- Drives the forearm-roll gear of a robot from a servo motor.
- All lengths run from the motor's flange face. The shaft is Ø22, from a Ø30 shoulder at 7 to its end at 40, with a 6 mm key and an M6 thread 20 deep.
- The driven gear has 72 teeth, module 1.5, 84 mm off the axis, with its teeth from 62 to 76. Two more gears with the same teeth turn separately on its axis, with their teeth from 18 to 32 and from 40 to 54.
- The casing's far wall offers a Ø35 bearing bore from 81 to 93, then a Ø28 recess to 98.
- Motor and pinion go in together through a Ø66 hole.
- 13 N m peak, 3,830 rpm, in soft grease.
- 800 a year. Teeth can be hardened but not ground.

The teeth sit well past the shaft's end, with their middle 29 mm beyond it. The pinion therefore continues into a Ø17 journal with a 17 × 35 × 10 bearing, and the far wall shares the tooth force of 13/0.03 = 430 N. The bearing's outer ring slides into its bore as the motor goes in. A circlip keeps the inner ring on.

Centres of 84 mm need 112 teeth in all, hence 40 here. The Ø63 tip passes the Ø66 hole. On the way in, the teeth slide through those of the two nearer gears, and the Ø38 neck then clears these by 84 - 55.5 - 19 = 9.5 mm.

One long M6 pulls the pinion against the shaft's shoulder. The bore ends 3 mm beyond the shaft, so nothing else touches first. The screw's head seats at 74, inside the pinion. The Ø11 bore that leads to it leaves the journal a wall of 3 mm, or 2.6 under the circlip.

The keyway is blind. A Ø29.6 groove, 4 mm wide, gives the slotting tool somewhere to run out. The keyway is drawn 6.1 mm wide, 0.02 over D10, and must be cut to D10, 6.03 to 6.078 mm: the key still slides in, with less play when the motor reverses. The blank is 16MnCr5, turned, hobbed and hardened, with its seats ground.

The part in CadQuery (millimetres):

```python
"""R pinion."""

import math
import cadquery as cq


def polar(radius, angle):
    return radius * math.cos(math.radians(angle)), radius * math.sin(math.radians(angle))


LEAD_IN = 0.5
TIGHT = 0.012
UNDERCUT = 4
KEYWAY_PLAY = 0.1  # a gear slides over its motor's key; at 6 mm this is 0.02 over the upper limit of DIN 6885's D10 keyway

PRESSURE_ANGLE, BACKLASH = math.radians(20), 0.05  # off each gear's teeth


def half_gap(module, teeth, radius, angle=PRESSURE_ANGLE, backlash=BACKLASH):
    """Half the angle of an involute tooth gap at a radius."""
    pitch = module * teeth / 2
    roll = math.acos(min(1, pitch * math.cos(angle) / radius))
    return math.degrees(math.pi / 2 / teeth + backlash / 2 / pitch + math.tan(roll) - roll - math.tan(angle) + angle)


# motor shaft and its key
SHAFT = 22
KEY_WIDTH, KEY_FLOOR, KEY_Z0, KEY_Z1 = 6, 13.8, 7, 34

MODULE, TEETH, TEETH_Z0, TEETH_Z1 = 1.5, 40, 62, 76
R_PINION_SCREW = 74
R_PINION_BEARING = 82
SCREW_CLEAR, SCREW_HEAD = 6.6, 11

tip = MODULE * (TEETH + 2) / 2
seat = (17 + TIGHT) / 2
c = LEAD_IN

# turned blank: corners (radius, z), up the outside and down the bore
blank = (
    cq.Workplane("XZ")
    .polyline([
        (19 - c, 7), (19, 7 + c),
        (19, TEETH_Z0),
        (tip - c, TEETH_Z0), (tip, TEETH_Z0 + c),
        (tip, TEETH_Z1 - c), (tip - c, TEETH_Z1),
        (11, TEETH_Z1),
        (11, R_PINION_BEARING - c), (11 - c, R_PINION_BEARING),
        (seat, R_PINION_BEARING), (seat, 92),
        (8.1, 92), (8.1, 93.1),
        (8.5, 93.1),
        (8.5, 96 - c), (8.5 - c, 96),
        (SCREW_HEAD / 2 + c, 96), (SCREW_HEAD / 2, 96 - c),
        (SCREW_HEAD / 2, R_PINION_SCREW),
        (SCREW_CLEAR / 2, R_PINION_SCREW), (SCREW_CLEAR / 2, 43),
        (SHAFT / 2, 43),
        (SHAFT / 2, 7 + c), (SHAFT / 2 + c, 7),
    ])
    .close()
    .revolve(360, (0, 0), (0, 1))
)

# involute tooth gaps, with the first tooth on +X
pitch = MODULE * TEETH / 2
root, over = pitch - 1.25 * MODULE, pitch + 1.1 * MODULE
foot = max(root, pitch * math.cos(PRESSURE_ANGLE))
flank = [polar(r, half_gap(MODULE, TEETH, r)) for r in (root, foot, (foot + over) / 2, over)]
other = [(x, -y) for x, y in flank]

gap = (
    cq.Workplane("XY", origin=(0, 0, TEETH_Z0))
    .moveTo(*flank[0])
    .lineTo(*flank[1])
    .threePointArc(flank[2], flank[3])
    .lineTo(over + MODULE, 0)
    .lineTo(*other[3])
    .threePointArc(other[2], other[1])
    .lineTo(*other[0])
    .close()
    .extrude(TEETH_Z1 - TEETH_Z0)
    .val()
)
gaps = (
    cq.Workplane("XY")
    .polarArray(0, 180 / TEETH, 360, TEETH)
    .eachpoint(lambda loc: gap.moved(loc))
)

undercut = cq.Workplane("XY", origin=(0, 0, KEY_Z1)).circle(KEY_FLOOR + 1).extrude(UNDERCUT)

# DIN 6885 keyway
keyway = cq.Workplane("XY", origin=(0, 0, KEY_Z0)).box(
    KEY_FLOOR, KEY_WIDTH + KEYWAY_PLAY, KEY_Z1 - KEY_Z0, centered=(False, True, False)
)

result = blank.cut(gaps).cut(undercut).cut(keyway)
```
